Rocking on a 4 mm pin in a greased pocket 6 mm wide, this elbow turns the vertical stroke of a gripper's rod into the horizontal stroke of one jaw. From the pin's axis, the rod's 4 mm high groove lies to one side, open at 5.8 mm and closed at 10.55 mm, with its mouth flared between 7.3 and 5.8 mm to a height of 5.2 mm, and moves 3.35 mm up and down from pin height; the jaw's 4 mm long socket lies above, with walls from 7.0 mm up to a ceiling at 10.3 mm, and moves 3.15 mm to each side; the pocket's floor is 3.8 mm below, and from 4 mm towards the rod it lies 8.2 mm below, to let the arm dip. The rod pushes with 387 N and the jaw answers with 412 N, or three times as much if one jaw takes the whole thrust, and with three levers in each gripper 3,000 are needed a year.

The two strokes fix the ratio of the arms: 3.35 / 3.15 = 1.06. Arms of 8.5 and 8 mm give it with a swing of 23° each way. The longer one's tip ends at 10.45 mm, 0.1 mm short of the groove's root; the other stays at least 7.35 mm up, on the socket's walls.

Both tips are 3.9 mm rounds, with 0.1 mm of play. The lever is 5.8 mm thick, and its 7 mm hub clears the pocket's floor by 0.3 mm.

The arms taper from the hub to a throat behind each tip. The worst section is 2.7 mm deep, 2.5 mm from the rod tip's centre: 387 × 2.5 × 6 / (5.8 × 2.72²) = 135 MPa, and 406 MPa with the whole thrust, before the notch effect. So it is milled from 16MnCr5 and case-hardened, for a hard tip on a tough core, then ground on both sides and in the eye.

The part in FreeCAD (millimetres):

```python
"""Lever."""

from math import cos, radians, sin, sqrt, tan

import FreeCAD as App
import Part
from FreeCAD import Vector

ROD_ARM, JAW_ARM = 8.5, 8  # the lever's two arms
LEAD_IN = 0.3
POCKET_W = 6
PIN_D = 4
TIP_SEAT = 4  # width of the rod's groove and of the jaws' sockets
LEVER_T = POCKET_W - 0.2
HUB_D, EYE_D = 7, PIN_D + 0.04
TIP_D = TIP_SEAT - 0.1  # tips and sockets stay as hardened
TAPER, THROAT_R, CROOK_R = 22, 1.6, 4


def polar(angle, along, across=0):
    """The point so far along a ray from the axis, and so far to its left."""
    c, s = cos(radians(angle)), sin(radians(angle))
    return Vector(along * c - across * s, along * s + across * c, 0)


def throat(angle, length, side):
    """The fillet from an arm's flank to its tip: start, middle and end; side is 1 for left, -1 for right."""
    normal = angle + side * (90 - TAPER)
    reach = TIP_D / 2 + THROAT_R
    rise = HUB_D / 2 + THROAT_R - length * sin(radians(TAPER))
    run = length * cos(radians(TAPER)) - sqrt(reach**2 - rise**2)
    center = polar(normal, HUB_D / 2 + THROAT_R, -side * run)
    start = polar(normal, HUB_D / 2, -side * run)
    tip = polar(angle, length)
    end = tip + (center - tip) * (TIP_D / 2 / reach)
    toward = (start - center) + (end - center)
    middle = center + toward * (THROAT_R / toward.Length)
    return start, middle, end


def lever_outline():
    """An elbow: the arm along -x reaches the rod, the arm along +y the jaw."""
    hub_start = polar(180 + 90 - TAPER, HUB_D / 2)
    hub_end = polar(TAPER, HUB_D / 2)

    # the crook is tangent to the inner flanks of both arms
    half = 45 - TAPER
    crook_center = HUB_D / 2 + CROOK_R
    crook_run = crook_center * tan(radians(half))
    crook_start = polar(135 + half, HUB_D / 2, -crook_run)
    crook_middle = polar(135, crook_center / cos(radians(half)) - CROOK_R)
    crook_end = polar(135 - half, HUB_D / 2, crook_run)

    edges = [Part.Arc(hub_start, polar(-45, HUB_D / 2), hub_end).toShape()]
    for angle, length, start, end in (
        (90, JAW_ARM, hub_end, crook_start),
        (180, ROD_ARM, crook_end, hub_start),
    ):
        r1, r2, r3 = throat(angle, length, -1)
        l1, l2, l3 = throat(angle, length, 1)
        edges += [
            Part.LineSegment(start, r1).toShape(),
            Part.Arc(r1, r2, r3).toShape(),
            Part.Arc(r3, polar(angle, length + TIP_D / 2), l3).toShape(),
            Part.Arc(l3, l2, l1).toShape(),
            Part.LineSegment(l1, end).toShape(),
        ]
        if angle == 90:
            edges.append(Part.Arc(crook_start, crook_middle, crook_end).toShape())
    return Part.Face(Part.Wire(edges))


outline = lever_outline().translated(Vector(0, 0, -LEVER_T / 2))
lever = outline.extrude(Vector(0, 0, LEVER_T))
lever = lever.cut(Part.makeCylinder(EYE_D / 2, LEVER_T + 2, Vector(0, 0, -LEVER_T / 2 - 1)))
eye_edges = [
    e for e in lever.Edges
    if isinstance(e.Curve, Part.Circle) and abs(e.Curve.Radius - EYE_D / 2) < 1e-6
]
lever = lever.makeChamfer(LEAD_IN, eye_edges)

result = lever
Part.show(result)
```
